- Weather and finger cover over the steering gear and chain on a robot's wheel arm.
- Datum: steering axis, x outward, z = 0 at the arm's underside, mm.
- Arm: 152 wide, with a nose of radius 80. M4 threads in both sides at x = −55 and −115, z = 18.
- A 12 mm guard bar rounds the nose, its axis at z = 1.5. Its legs run at y = ±80.4 from x = 58 to −110.
- Turning inside: a gear of radius 74 at z = 76 to 90, and a sprocket whose screw ends at z = 125.3 on the axis. Its chain runs back toward (−194, 33).
- Behind: a chain cover 155 wide, top at z = 131, front edge at x = −170. The hood starts at x = −176.
- Rain, sun, knocks from branches; removed to service the chain.
- 40 a year.

Forty a year don't pay for a mould, and the cover needs inward bosses, lips and a stepped skirt. Printing in PA12 makes all of these in one piece, 2.5 mm thick, and paint protects it.

The nose has a radius of 85 outside, which leaves 8.5 mm round the gear. The top is hollow, and its lowest inside line is 6 mm above the sprocket's screw. From there it rises toward the hood.

At the nose the rim stops 1.5 above the guard bar. Just ahead of x = −28, a gap 12 long in each side rises to z = 20; behind it only 7.6 mm are free beside the arm, too little for a finger to reach up to the gear. From x = −28 back the sides step out by 5 and reach down to z = 0, outside the bar's legs; one side has a notch at the hood.

Four bosses reach in to the arm's sides, with recesses for the screw heads. An end wall leaves an opening 157 wide for the chain cover, and a lip along each side narrows the gap beside the arm, so fingers can't reach the gear. The pod ends at x = −174, so it overlaps the chain cover by 4 mm.

The part in FreeCAD (millimetres):

```python
"""Pod. The steering axis is x = y = 0; z is counted from the ground, so the arm's underside is at z = 512."""

import math
import FreeCAD as App
import Part
from FreeCAD import Vector

TRAY_W = 152
POD_Z, POD_R, POD_L, POD_HALF, POD_WALL, POD_EDGE = 520, 85, 174, 93, 2.5, 9
POD_TOP = (35, 646, 550)  # the hollow top: x and z of its lowest line, radius
POD_LEDGE = (28, 5, 512, 538)  # start, step, bottom, top
POD_NOTCH = (46, 532)  # in one ledge, at the hood: length and top
POD_SCREWS, POD_SCREW_Z = (-55, -115), 530
COVER_Z = 643
COVER_T = 1.5


def half_width(x, inset):
    """Half the pod's width at x, behind the round nose."""
    lean = (POD_HALF - POD_R) / POD_L
    return (POD_R - inset - x * lean) / math.sqrt(1 - lean**2)


def pod_plan(inset, tail, z):
    """The pod from above: a round nose, and sides that widen toward the hood."""
    r = POD_R - inset
    lean = (POD_HALF - POD_R) / POD_L
    x, y = r * lean, r * math.sqrt(1 - lean**2)
    y_tail = half_width(-tail, inset)
    right, left = Vector(x, -y, z), Vector(x, y, z)
    tail_left, tail_right = Vector(-tail, y_tail, z), Vector(-tail, -y_tail, z)
    return Part.Face(Part.Wire([
        Part.Arc(right, Vector(r, 0, z), left).toShape(),
        Part.LineSegment(left, tail_left).toShape(),
        Part.LineSegment(tail_left, tail_right).toShape(),
        Part.LineSegment(tail_right, right).toShape(),
    ]))


def pod_crown(radius):
    """The air above the pod's hollow top."""
    return Part.makeCylinder(radius, 300, Vector(POD_TOP[0], -150, POD_TOP[1] + POD_TOP[2]), Vector(0, 1, 0))


def pod_body(inset, low):
    body = pod_plan(inset, POD_L + 30, low).extrude(Vector(0, 0, 220))
    body = body.cut(pod_crown(POD_TOP[2] + inset))
    top = max(body.Faces, key=lambda f: f.CenterOfMass.z)
    return body.makeFillet(POD_EDGE - inset, [e for e in top.Edges if e.CenterOfMass.x > -POD_L - 29])


start, step, low, high = POD_LEDGE
pod = pod_body(0, POD_Z)

# a ledge along each side covers the hoop's ends
y_start, y_end = half_width(-start, -step), half_width(-POD_L, -step)
ledge = Part.Face(Part.makePolygon([
    Vector(-start, -y_start, low),
    Vector(-start, y_start, low),
    Vector(-POD_L, y_end, low),
    Vector(-POD_L, -y_end, low),
    Vector(-start, -y_start, low),
])).extrude(Vector(0, 0, high - low))
pod = pod.fuse(ledge).removeSplitter()
pod = pod.makeChamfer(step - 2, [
    e for e in pod.Edges
    if abs(e.CenterOfMass.z - high) < 0.01 and abs(e.CenterOfMass.y) > POD_R + step
])

pod = pod.cut(pod_body(POD_WALL, POD_Z - 1))
pod = pod.cut(pod_plan(POD_WALL - step, POD_L + 1, low).extrude(Vector(0, 0, POD_Z + 1 - low)))
pod = pod.cut(Part.makeBox(100, 300, 500, Vector(-POD_L - 100, -150, POD_Z - 250)))

# an end wall and two lips keep fingers from the gears
guard = Part.makeBox(POD_WALL, 300, 300, Vector(-POD_L, -150, POD_Z + 1))
guard = guard.fuse(Part.makeBox(POD_L - start, 300, POD_WALL, Vector(-POD_L, -150, high)))
guard = guard.common(pod_body(1, POD_Z))
opening = TRAY_W + 2 * COVER_T + 2
guard = guard.cut(Part.makeBox(3 * POD_L, opening, 300, Vector(-1.5 * POD_L, -opening / 2, COVER_Z + 1 - 300)))
pod = pod.fuse(guard).removeSplitter()

pod = pod.cut(Part.makeBox(12, 300, 20, Vector(-start, -150, low)))
pod = pod.cut(Part.makeBox(
    2 * POD_NOTCH[0], 40, 40,
    Vector(-POD_L - POD_NOTCH[0], -POD_HALF - 20, POD_NOTCH[1] - 40),
))

for x in POD_SCREWS:
    length = POD_R - TRAY_W / 2 + 2 - x * (POD_HALF - POD_R) / POD_L
    for side in (1, -1):
        base = Vector(x, side * TRAY_W / 2, POD_SCREW_Z)
        out = Vector(0, side, 0)
        pod = pod.fuse(Part.makeCylinder(7, length, base, out)).removeSplitter()
        pod = pod.cut(Part.makeCylinder(2.4, 40, base, out))
        pod = pod.cut(Part.makeCylinder(4.5, 40, base + out * 8, out))

result = pod.removeSplitter()
Part.show(result)
```
